- Drives two levers of a miniature gripper, both ways, by air at up to 8 bar. It needs 57 N out and 45 N in at 6 bar.
- Datum: the face that meets the cylinder's floor.
- Cylinder: 11 mm bore, which widens from 5.97 mm off the floor to the cover's 11.5 mm seat; a bronze cover with a 5.0 mm hole has its inner face 7.5 mm from the floor. Stroke 3.44 mm, stopped by floor and cover.
- Air enters at the bore's wall at both ends, up to 1.2 mm and from 6.5 mm off the floor, and must get behind the piston at either stop.
- Seals: O-ring 9 x 1 on the piston; a 5 x 1 ring in the cover runs on the rod.
- The levers bear on the rod's end, 11.47 mm from the datum. Their waists allow a 4.2 mm face there.
- An M1.6 screw with 3.5 mm of shank goes into that end; the piston must be held from behind while it is tightened.
- Quantity: 1,000 a year.

Piston and rod are one turned piece of stainless steel 420, so no joint between them can loosen. The rod is hardened and ground where the seal, the bronze and the levers touch it; its core stays soft for the thread.

The required forces stand as 1 to 0.79, which an 11 mm bore and a 5 mm rod give: 95 and 75.4 mm². The rod is 4.97 mm for running play.

The cover alone guides the piston. Its head is therefore 10.7 mm across, which leaves 0.15 mm all round, more than the rod can tilt. The seal groove is 1.3 mm wide with a 9.3 mm floor, a 15% squeeze. It starts 1.3 mm from the datum, just clear of the air inlet by the floor. At the outer stop its front edge stands 6.04 mm off the floor, 0.07 mm past the start of the widening, but the ring touches the bore some 0.5 mm behind that edge and still seals.

Bosses 8 mm across, 0.4 mm high behind and 0.56 mm in front, take the stops and leave a ring of space for the air. A 30 degree cone leads the rod through its seal and ends at the 4.2 mm face. A 2 mm hexagon socket in the rear holds the piston.

CAD program (CadQuery, mm):

```python
"""Piston."""

import cadquery as cq
from math import cos, radians, tan

EDGE = 0.2
STROKE = 2  # of each of the gripper's jaws, under load
OVERTRAVEL = 0.15  # takes up the play of levers and guides
TRAVEL = STROKE + OVERTRAVEL
LEVER_RATIO = 1.6
PISTON_STROKE = LEVER_RATIO * TRAVEL
BORE_D = 11
ROD_D = 5
RUNNING_PLAY = 0.03
GLAND_W, GLAND_DEPTH = 1.3, 0.85
BORE_DEPTH = 10
RAMP = 30  # lead-in for the seals
PIVOT_Y = -4.3
SPIGOT_L = 2.5
PISTON_D, PISTON_T = 10.7, 3.1  # the cover guides the rod, and only the seal touches the bore
BOSS_D, REAR_BOSS = 8, 0.4
PISTON_Y = BORE_DEPTH - PISTON_STROKE
SHOULDER_Z = PISTON_Y - SPIGOT_L
SEAL_Z = REAR_BOSS + PISTON_T / 2
SOCKET_KEY, SOCKET_DEPTH, SOCKET_DRILLED = 2, 1.6, 1.9  # holds the piston while the rod screw is tightened
THREAD_D, THREAD_PITCH, THREAD_L, THREAD_DRILLED = 1.6, 0.35, 4.2, 4.9
DRILL_POINT = 140
ROD_TIP_R = 1.1
NECK_L = 2 * ROD_TIP_R + RUNNING_PLAY
ROD_END_Y = PIVOT_Y - PISTON_STROKE / 2 + NECK_L / 2
PISTON_L = PISTON_Y - ROD_END_Y
ROD_FLANGE_D = 4.2
ROD_END_D = ROD_FLANGE_D  # the rod's end and the flange of the screw in it end just beyond the levers' tips, so that their edges clear the waists at the stops


def point_length(d):
    """The length of a drill's point."""
    return d / 2 / tan(radians(DRILL_POINT / 2))


def turned(*points):
    """A solid through (diameter, z) corners, revolved about z."""
    return (
        cq.Workplane("XZ")
        .polyline([(d / 2, z) for d, z in points])
        .close()
        .revolve(360, (0, 0), (0, 1))
    )


rod_d, front = ROD_D - RUNNING_PLAY, REAR_BOSS + PISTON_T
piston = turned(
    (0, 0), (BOSS_D, 0), (BOSS_D, REAR_BOSS),
    (PISTON_D - 2 * EDGE, REAR_BOSS), (PISTON_D, REAR_BOSS + EDGE), (PISTON_D, front - EDGE), (PISTON_D - 2 * EDGE, front),
    (BOSS_D, front), (BOSS_D, SHOULDER_Z), (rod_d, SHOULDER_Z),
    (rod_d, PISTON_L - (rod_d - ROD_END_D) / 2 / tan(radians(RAMP))), (ROD_END_D, PISTON_L), (0, PISTON_L),
)

seal_groove = (
    cq.Workplane("XY", origin=(0, 0, SEAL_Z - GLAND_W / 2))
    .circle(BORE_D / 2)
    .circle(BORE_D / 2 - GLAND_DEPTH)
    .extrude(GLAND_W)
)

core_d = THREAD_D - THREAD_PITCH
tapped_hole = turned(
    (0, PISTON_L), (THREAD_D, PISTON_L), (THREAD_D, PISTON_L - THREAD_L),
    (core_d, PISTON_L - THREAD_L), (core_d, PISTON_L - THREAD_DRILLED),
    (0, PISTON_L - THREAD_DRILLED - point_length(core_d)),
)

# A hexagon socket in the face that looks down
socket_drill = turned(
    (0, 0), (SOCKET_KEY, 0), (SOCKET_KEY, SOCKET_DRILLED),
    (0, SOCKET_DRILLED + point_length(SOCKET_KEY)),
)
hex_socket = cq.Workplane("XY").polygon(6, SOCKET_KEY / cos(radians(30))).extrude(SOCKET_DEPTH)

result = piston.cut(seal_groove).cut(tapped_hole).cut(socket_drill).cut(hex_socket)
```
